This part gives a profile rail a straight seat on the side of a long welded machine bed.

- Bed: a steel box beam with a 3 mm wall and a vertical face. After stress relief and straightening it is still up to 0.4 mm out of line.
- Rail: 20 mm wide, 2760 mm long, horizontal. It has 46 holes for M5 screws at 60 mm pitch, the first 30 mm from the end.
- Datum: the rail's centre line. The bed's top edge is 32 mm above it, and a rack's seat begins 36 mm below.
- Load: a gantry hangs on the rail through two blocks and pulls it down across its screws with up to 1.2 kN, while it travels at 500 mm/s.
- The rail must lie straight both outwards and in height.
- Needed: 120 a year.

A 3 mm wall holds fewer than four turns of an M5 thread, and it is 0.4 mm out of line. A flat bar of S235 welded to it cures both. At 8 mm thick it gives ten turns, and it has metal to grind once the bed has been stress-relieved.

The bar is sawn to the rail's 2760 mm. After grinding, the 46 M5 threads are made in the same set-up as a row of eight reamed holes, 360 mm apart. They take 4 mm dowels whose edge touches the rail's lower side. The rail is pushed against them and screwed down, so no shoulder has to be milled along the bed.

With the dowels underneath, the gantry's weight rests on them. Even one alone would see 1200 / 12.6 = 95 MPa of shear.

The bar is 30 mm wide and sits off centre: 12 mm above the rail's centre line and 18 mm below, where the dowels need the metal.

The part in build123d (millimetres):

```python
"""X rail pad. The origin is on the bed's face, on the rail's centre line at the middle of its length; y points down and z outward."""

import math
from build123d import *

X, Y, Z = Vector(1, 0, 0), Vector(0, 1, 0), Vector(0, 0, 1)
CUT = Mode.SUBTRACT
TIGHT = 0.02
PIN_D = 4
DRILL_POINT = 0.3  # a 118 degree point is this many diameters long
RAIL_20 = dict(w=20, h=17.5, screw=5, sink=8.5, top=30, block_w=44, block_l=77.5, along=36, across=32, thread=6, plate_sink=8.5)
RAIL_PITCH = 60
MODULE = 1.5
RACK_STEP = math.pi * MODULE
RACK_H = 22
RACK_HOLE = 14
RACK_PITCH = 200
PAD_T, RAIL_PAD_W, RACK_PAD_W = 8, 30, 25
DATUM_PITCH = 360
DATUM_LAND = 8
X_RAIL_L = 2760
X_RACK_TEETH = 540
X_RACK_PAD_L = 2670
Y_RAIL_L = 1940
Y_RACK_TEETH = 404
Y_RACK_PAD_T = 12


def facing(at, way, x_dir=None):
    """A place whose z points along way."""
    way = Vector(way)
    return Location(Plane(origin=at, x_dir=x_dir or (Y if abs(way.X) > 0.9 else X - way * way.X), z_dir=way))


def row(count, pitch):
    return [(k - (count - 1) / 2) * pitch for k in range(count)]


def on_z(z, spots):
    return [(x, y, z) for x, y in spots]


def span(size, middle=0):
    return middle - size / 2, middle + size / 2


def block(x, y, z, mode=Mode.ADD):
    with Locations((min(x), min(y), min(z))):
        Box(abs(x[1] - x[0]), abs(y[1] - y[0]), abs(z[1] - z[0]), align=(Align.MIN,) * 3, mode=mode)


def rounds(d, spots, way, length, mode=Mode.ADD):
    with Locations(*[facing(at, way) for at in spots]):
        Cylinder(d / 2, length, align=(Align.CENTER, Align.CENTER, Align.MIN), mode=mode)


def turned(profile, spots=((0, 0, 0),), way=Z, mode=Mode.ADD):
    """A profile of (diameter, z) revolved about way, at each spot."""
    with BuildPart(mode=Mode.PRIVATE) as body:
        with BuildSketch(Plane.XZ):
            Polygon(*[(d / 2, z) for d, z in profile], align=None)
        revolve(axis=Axis.Z)
    with Locations(*[facing(at, way) for at in spots]):
        add(body.part, mode=mode)


def drill(d, spots, way, depth, blind=False):
    if blind:
        turned([(0, 0), (d, 0), (d, depth), (0, depth + DRILL_POINT * d)], spots, way, CUT)
    else:
        rounds(d, spots, way, depth, CUT)


def rail_holes(length):
    return row(int((length - 14) // RAIL_PITCH) + 1, RAIL_PITCH)


def rack_holes(teeth):
    return row(int(teeth * RACK_STEP // RACK_PITCH) + 1, RACK_PITCH)


def pad_sizes(name):
    """Length, width, thickness, screws, and the y of the edge that lies against the dowels."""
    if "rail" in name:
        length = X_RAIL_L if name[0] == "X" else Y_RAIL_L
        return length, RAIL_PAD_W, PAD_T, rail_holes(length), RAIL_20["w"] / 2
    length, teeth, thick = (X_RACK_PAD_L, X_RACK_TEETH, PAD_T) if name[0] == "X" else (round(Y_RACK_TEETH * RACK_STEP), Y_RACK_TEETH, Y_RACK_PAD_T)
    return length, RACK_PAD_W, thick, rack_holes(teeth), RACK_H - RACK_HOLE


def datum_spots(length, datum):
    return [(x, datum + PIN_D / 2) for x in row(length // DATUM_PITCH + 1, DATUM_PITCH)]


name = "X rail pad"

length, width, thick, holes, datum = pad_sizes(name)
with BuildPart() as bar:  # no mill takes the weldment, so dowels stand for a milled shoulder
    block(span(length), (datum + DATUM_LAND - width, datum + DATUM_LAND), (0, thick))
    drill(5, [(x, 0, thick) for x in holes], -Z, thick)
    drill(PIN_D - TIGHT, on_z(thick, datum_spots(length, datum)), -Z, thick)

result = bar.part
```
